Three small navigation boards ride level in the nose of a robot, on a shelf that rests on the top edges of two 12 mm thick rails. The rails' centres are 30 mm to each side of the robot's centreline; measured from their pilot holes for 3 mm screws, the level edges run 24 mm forward and 18 mm aft, and there is room for 15 mm forward, 40 mm aft and 85 mm to each side. The boards measure 36 x 26, 21 x 16 and 18 x 16 mm, each with two holes for M2 screws 2.5 mm in from its rear corners, and together they weigh about 20 g. One is needed a year.

The boards need a flat seat, with their nuts clear of the rails and the shelf's own screws within reach. I set them in a row. The largest is in the middle, and the other two are centred 50 mm to each side. The gaps between them fall over the rails, so a screwdriver reaches both countersunk screws with the boards fitted.

That row is 119.5 mm long, and the shelf is 126 mm. It is 38 mm deep, from 11 mm ahead of the rail screws to 27 mm behind them. It overhangs each rail by 27 mm, which 5 mm plywood carries easily at this weight.

The six board holes are 2.2 mm and go right through for screws and nuts, since threads in thin plywood would wear out when a board is changed. One routing set-up cuts the outline and all holes.

CAD program (OpenSCAD, mm):

```openscad
// Shelf. The origin is the middle of its underside, 8 mm aft of the rail screws; Y points aft and Z up.
//
// SHELF_Y and SHELF_SCREW_Y are measured aft from the tip of the robot's nose.

$fn = 96;

// clearance holes
CLEAR_2 = 2.2;
CLEAR_3 = 3.4;
WOOD_HEAD = 6;
PLY = 5;
RAIL_X = 30;
SHELF_Y = 86;
SHELF_L = 126;
SHELF_W = 38;
SHELF_R = 4;
SHELF_SCREW_Y = 78;
NAV = [  // x, length, width
    [0, 36, 26],    // GPS
    [-50, 21, 16],  // IMU
    [50, 18, 16],   // Compass
];
NAV_INSET = 2.5;
NAV_BOLTS = [for (n = NAV, s = [1, -1]) [n[0] + s * (n[1] / 2 - NAV_INSET), n[2] / 2 - NAV_INSET]];
eps = 0.01;

module hole(d) {
    translate([0, 0, -eps])
        cylinder(d = d, h = PLY + 2 * eps);
}

module countersunk_hole(d, head) {
    hole(d);
    // 90 degree countersink
    translate([0, 0, PLY - head / 2])
        cylinder(r1 = 0, r2 = head / 2 + eps, h = head / 2 + eps);
}

module shelf() {
    difference() {
        linear_extrude(PLY)
            offset(r = SHELF_R)
                square([SHELF_L - 2 * SHELF_R, SHELF_W - 2 * SHELF_R], center = true);
        for (p = NAV_BOLTS)
            translate(p)
                hole(CLEAR_2);
        for (s = [1, -1])
            translate([s * RAIL_X, SHELF_SCREW_Y - SHELF_Y])
                countersunk_hole(CLEAR_3, WOOD_HEAD);
    }
}

shelf();
```
